A drawer for switchgear is a sheet-steel tray, open at the top. One cross-piece must hold its two sides apart at the upper edge and steady the plate that carries the breaker.

- Tray sides: galvanised steel 1.5 thick, inner faces 517 apart.
- The breaker's plate lies against the rear of the cross-piece. A 4.2 tapping screw comes through it from behind, 238.5 from the left side and 14 below the tray's edge.
- Nothing may rise above the tray's edge.
- Holes for a wire tie begin 31 below that edge in the plate and must stay free.
- Space in front is open.
- Load: in the heaviest drawer, plugging in pushes the breaker forward with 635 N, 100.5 up a plate that is held at 354.5. The cross-piece takes 180 N, spread over the plate's width of 250, with the screw in its middle.
- It stays in the tray for life.
- Quantity: 5,600 a year.

The 180 N acts forward, across a span of 517, so the cross-piece needs depth in that direction. A flat strip 24 x 1.5 would have a section modulus of only 9 mm³ and would yield. A flange of 15, folded forward along the top, raises it to 89 mm³ at the screw hole. The moment is 180 x (238.5 x 278.5/517 - 250/8) = 17,500 N mm, which gives 197 MPa.

It is laser-cut and folded from 1.5 mm galvanised sheet, the same as the tray, so it can be spot-welded in and needs no paint. A tab 20 long at each end lies on the tray's side for the welds. The flange stops 20 from each side and the tabs stay 4.5 below its top, so the folds do not meet in a corner. This leaves a flat web of 19.5 x 1.5 at each end, with a section modulus of only 7.3 mm³, and it is the weakest spot. The nearer side bears 180 x 278.5/517 = 97 N, which on a lever of 20 makes 1,940 N mm. If the ends could turn freely, that would be 265 MPa where the flange stops. The welded tabs keep them from turning, so the web can only give way by yielding both there and at the tab's fold. Each has a plastic modulus of 11 mm³, and 1,940/22 is 88 MPa, well below the sheet's yield point. The ends may yield a little at the surface, but they hold.

The web is 24 high, which leaves 7 to the wire tie's holes. A 3.3 pilot hole takes the plate's screw.

The model, in FreeCAD:

```python
"""Tie. Spot-welded between the tray's sides; its origin is on its top edge and on the face that takes the mounting plate.

y points to the drawer's front and z upward, so x runs from the drawer's right to its left.
What is called left here is the drawer's right side; x = 0 lies 41.5 outside that end of the tie.
"""

import FreeCAD as App
import Part
from FreeCAD import Vector

BAY = 600  # width of the drawer bay
SHEET = 1.5
SMALL_PILOT = 3.3
TRAY_LEFT = 40
TRAY_RIGHT = 560
TIE_HIGH, TIE_TAB, TIE_FLANGE, TIE_SCREW_DROP = 24, 20, 15, 14
BREAKER_X = 280


def folded(outside, inside, way):
    """A bent sheet. Its section lies between two paths, from corner to corner, and is extruded along way."""
    solid = Part.Face(Part.makePolygon(outside + inside[::-1] + outside[:1])).extrude(way)
    for path, radius in ((outside, 2 * SHEET), (inside, SHEET)):
        middles = [corner + way * 0.5 for corner in path[1:-1]]
        bends = [e for e in solid.Edges if any(e.CenterOfMass.distanceToPoint(m) < 1e-4 for m in middles)]
        solid = solid.makeFillet(radius, bends)
    return solid


left, right = TRAY_LEFT + SHEET, TRAY_RIGHT - SHEET

# web with a tab at each end
tabs = folded(
    [
        Vector(left, TIE_TAB, -TIE_HIGH),
        Vector(left, 0, -TIE_HIGH),
        Vector(right, 0, -TIE_HIGH),
        Vector(right, TIE_TAB, -TIE_HIGH),
    ],
    [
        Vector(left + SHEET, TIE_TAB, -TIE_HIGH),
        Vector(left + SHEET, SHEET, -TIE_HIGH),
        Vector(right - SHEET, SHEET, -TIE_HIGH),
        Vector(right - SHEET, TIE_TAB, -TIE_HIGH),
    ],
    Vector(0, 0, TIE_HIGH - 3 * SHEET),
)

# web with the flange along its top
start = left + TIE_TAB
flange = folded(
    [Vector(start, TIE_FLANGE, 0), Vector(start, 0, 0), Vector(start, 0, -TIE_HIGH)],
    [Vector(start, TIE_FLANGE, -SHEET), Vector(start, SHEET, -SHEET), Vector(start, SHEET, -TIE_HIGH)],
    Vector(right - TIE_TAB - start, 0, 0),
)

pilot = Part.makeCylinder(SMALL_PILOT / 2, SHEET, Vector(BAY - BREAKER_X, 0, -TIE_SCREW_DROP), Vector(0, 1, 0))
tie = tabs.fuse(flange).removeSplitter().cut(pilot)

result = tie
Part.show(result)
```
